The lower yoke links the feet of three limbs in the core of a dry 1000 kVA transformer and closes their magnetic circuit.

- Datum: yoke centre line under the middle limb; x along the yoke, y through the stack, z up.
- Limbs stand at x = −450, 0 and 450.
- Limb sheets, width × stack over all: 180 × 128, 170 × 160, 160 × 180, 140 × 210, 120 × 230, 100 × 244, 70 × 260 mm.
- Outer limbs end in 45° mitres. The middle limb ends in a 90° point at z = 0.
- These joints shift in z by 0, +5 and −5 mm in turn, book by book from the middle plane outward. Books are 8 mm thick in the widest step; each further step is one book a side.
- The core's outer corners are cropped by 15 × 15 mm.
- Two clamp bolts in insulating tubes, 15.9 mm across, run along y at x = ±225, z = 20.
- Duty: 13.6 V a turn at 50 Hz, with low idle loss.
- 300 a year.

Low idle loss calls for grain-oriented steel with its grain along the yoke. The 0.3 mm sheets are cut to length, punched and stacked, so every edge is a straight cut and the only holes are two round ones.

The yoke repeats the limbs' seven steps, which add up to 408 cm². With a stacking factor of 0.96 the flux density is 13.6 / (4.44 × 50 × 0.0408 × 0.96) = 1.56 T.

Both ends are mitred at 45°, so the flux changes grain direction at the joint itself. A 90° notch down to the centre line takes the middle limb's point. The joints step by 0, +5 and −5 mm between books, so each book's gap is bridged by the sheets of the next book.

The 18 mm bolt holes leave 1 mm round the insulating tubes. They cut the section to 408 − 1.8 × 26 = 361 cm², where the flux density rises to 1.77 T. That is still below the steel's saturation at about 2 T.

CAD program (CadQuery, mm):

```python
"""Lower yoke."""

from itertools import cycle
import cadquery as cq

PITCH = 450
FOOT_TOP = 70
CORE_STEPS = ((180, 128), (170, 160), (160, 180), (140, 210), (120, 230), (100, 244), (70, 260))
CORE_W, CORE_Y = CORE_STEPS[0][0], CORE_STEPS[-1][1] / 2
BOOK_T, STEP_LAP = 8, (0, 5, -5)
TIP_CUT = 15  # the sheets' points are cropped at the core's four corners
YOKE_PAD_T = 5
LOW_YOKE_Z = FOOT_TOP + YOKE_PAD_T + CORE_W / 2
LOW_BEAM_Z = 195
WINDOWS_X = (-PITCH / 2, PITCH / 2)
YOKE_BOLT_OFF = 10  # from the beam's centre line, away from the coils
LOW_BOLT_Z = LOW_BEAM_Z - YOKE_BOLT_OFF
YOKE_BOLT_HOLE = 18


BOOKS = [*[(CORE_W / 2, y, BOOK_T) for y in range(0, CORE_STEPS[0][1] // 2, BOOK_T)],
         *[(width / 2, inner / 2, (outer - inner) / 2) for (_, inner), (width, outer) in zip(CORE_STEPS, CORE_STEPS[1:])]]


def stack(sheet):
    """Books of sheets, square to y; sheet(h, lap) is the outline of one that is 2 h wide, where the limbs' sheets are raised by lap."""
    core = cq.Workplane("XZ")
    for (half, face, thick), lap in zip(BOOKS, cycle(STEP_LAP)):
        book = cq.Workplane("XZ").workplane(offset=face).polyline(sheet(half, lap)).close().extrude(thick)
        core = core.union(book)
    return core.mirror("XZ", union=True)


def mitre(h, lap):
    """The joint in a corner of the core, from the window to the cropped point; (x, z) from where the centre lines cross."""
    return (-h, h + lap), (h - (TIP_CUT - lap) / 2, (TIP_CUT + lap) / 2 - h)


def yoke_sheet(h, lap):
    """Mitred at both ends, and notched for the middle limb."""
    end = [(PITCH + x, z) for x, z in ((h - TIP_CUT, -h), mitre(h, lap)[1], (lap - h, h))]
    half = [*end, (h - lap, h)]
    return [*half, (0, lap), *[(-x, z) for x, z in half[::-1]]]


def yoke_holes(z):
    """Punched on the cut-to-length line."""
    return [(x, z) for x in WINDOWS_X]


holes = (
    cq.Workplane("XZ", origin=(0, CORE_Y, 0))
    .pushPoints(yoke_holes(LOW_BOLT_Z - LOW_YOKE_Z))
    .circle(YOKE_BOLT_HOLE / 2)
    .extrude(2 * CORE_Y)
)

yoke = stack(yoke_sheet).cut(holes)

result = yoke
```
